- Stops a suspension pivot pin from working out of its lug on a mobile robot.
- Measured from the pin's axis, on the lug's outer face: the pin's head is 39 across and 4 thick and lies on that face. An M6 thread stands 26 to one side, in a lug 12 thick.
- The pin carries its radial load in the lugs. Only bush friction pushes it along its axis, 0.4 kN at most.
- It must come off with one screw, so that the suspension can be taken out.
- Vibration and dust, indoors.
- 600 a year.

One screw beside the pin's head is enough if something reaches over the head, so I make a stepped washer. Being round, it needs no alignment and is turned and parted off from C45 bar, then zinc-plated.

The lower step is 12 across and 4 high, equal to the head's thickness, and stands 0.5 mm from the head's edge. The upper step is 22 across, so it laps 4.5 mm over the head. It is 3 thick, ample for 0.4 kN. The 6.6 bore takes the M6 screw. With 7 mm of keeper, an M6 × 16 still has 9 mm of thread in the lug.

The model, in CadQuery:

```python
"""Pin keeper."""

import cadquery as cq

CLEAR = {3: 3.4, 4: 4.5, 5: 5.5, 6: 6.6, 8: 9}


def make_pin_keeper():
    """A stepped washer that laps over the pin's head. Its axis is the screw's, 26 from the pin's; z = 0 is the lug's outer face."""
    return (
        cq.Workplane("XZ")
        .polyline([(CLEAR[6] / 2, 0), (6, 0), (6, 4), (11, 4), (11, 7), (CLEAR[6] / 2, 7)])
        .close()
        .revolve(360, (0, 0, 0), (0, 1, 0))
    )


result = make_pin_keeper()
```
